A fan on the end of a pump motor's shaft draws air through the grille of a cover and sends it back along the housing's fins.

- Datum: the shaft's shoulder.
- Shaft above it: 12 mm diameter, with a flat 5 mm from the axis that starts 1 mm above the shoulder. A retaining clip sits 9 mm above the shoulder. It is 18.5 mm across, and is pushed on from the side once the fan is in place.
- The cover's roof is at least 23.5 mm above the shoulder over the fan. Ledges inside the cover reach in to 63 mm radius.
- The motor's end shield lies 4.5 mm below the shoulder.
- Speed 3,450 rpm. The motor may be wired to turn either way, and must be cooled in both.
- Air at 40 °C, warmed further by the motor.
- 10,000 a year.

Cooling in both directions rules out curved blades, so nine straight radial ones stand on a flat disc. Glass-filled polyamide is stiff enough when warm, and a simple two-plate mould forms the whole fan.

It is 104 mm across. Inside the ledges that leaves 11 mm all round for air to turn down toward the fins. The blades reach 21 mm above the shoulder, at least 2.5 mm short of the roof. Toward the hub their upper edges slope down, which opens the middle to the air coming in. Each blade thins from 2 to 1.2 mm, so it leaves the mould freely.

The hub is 9 mm long, to fit between shoulder and clip, with a 3 mm wall. Its bore copies the shaft's flat, which drives it, and is 0.1 mm under size so that the fan sits without rattle. A short cone at the mouth of the bore starts it on the shaft, and clears the round millimetre below the flat.

The clip sets where the blades may rise. It starts beside the shaft and so needs a free way out to 6 + 18.5 = 24.5 mm from the axis. Upper edges that sloped evenly from the hub to full height at 26 mm radius would pass its level at 13 mm and block it. So they stay at or below 8 mm above the shoulder, 1 mm under the clip, out to 26 mm radius. From there they rise steeply and reach 21 mm at 27 mm radius; the 1 mm of slope lets that edge leave the mould.

The part in CadQuery (millimetres):

```python
"""Fan. Straight blades, so that it cools either way round."""

import math

import cadquery as cq

FAN_SEAT_D = 12
FAN_FLAT = 5
FAN_HUB_L = 9
FAN_FIT = 0.1
FAN_D, FAN_BLADES, FAN_H, FAN_T = 104, 9, 21, 2
CLIP_WAY_R = 26  # out to here the blades stay below the clip, which is pushed on from the side


def revolved(points):
    """Revolves the half section (r, z) about Z."""
    return cq.Workplane("XZ").polyline(points).close().revolve(360, (0, 0, 0), (0, 1, 0))


hub, tip = FAN_SEAT_D / 2 + 3, FAN_D / 2
blade = (
    cq.Workplane("YZ")
    .polyline([(-1, 1), (1, 1), (0.6, FAN_H), (-0.6, FAN_H)])
    .close()
    .extrude(tip)
    .intersect(
        revolved([(hub - 1, 0), (tip - 0.5, 0), (tip - 1.5, FAN_H), (CLIP_WAY_R + 1, FAN_H),
                  (CLIP_WAY_R, FAN_HUB_L - 1), (hub - 1, FAN_HUB_L / 2)])
    )
)

fan = revolved([(0, 0), (tip, 0), (tip - 0.1, FAN_T), (hub + 0.3, FAN_T), (hub, FAN_HUB_L), (0, FAN_HUB_L)])
for i in range(FAN_BLADES):
    fan = fan.union(blade.rotate((0, 0, 0), (0, 0, 1), i * 360 / FAN_BLADES))

fan = fan.cut(revolved([(0, 0), (FAN_SEAT_D / 2 + 0.3, 0), (FAN_SEAT_D / 2 + 0.1, 1.5), (0, 1.5)]))

seat_r = (FAN_SEAT_D - FAN_FIT) / 2
flat_y = math.sqrt(seat_r**2 - FAN_FLAT**2)
seat = (
    cq.Workplane("XY")
    .moveTo(FAN_FLAT, flat_y)
    .threePointArc((-seat_r, 0), (FAN_FLAT, -flat_y))
    .close()
    .extrude(FAN_HUB_L)
)

result = fan.cut(seat)
```
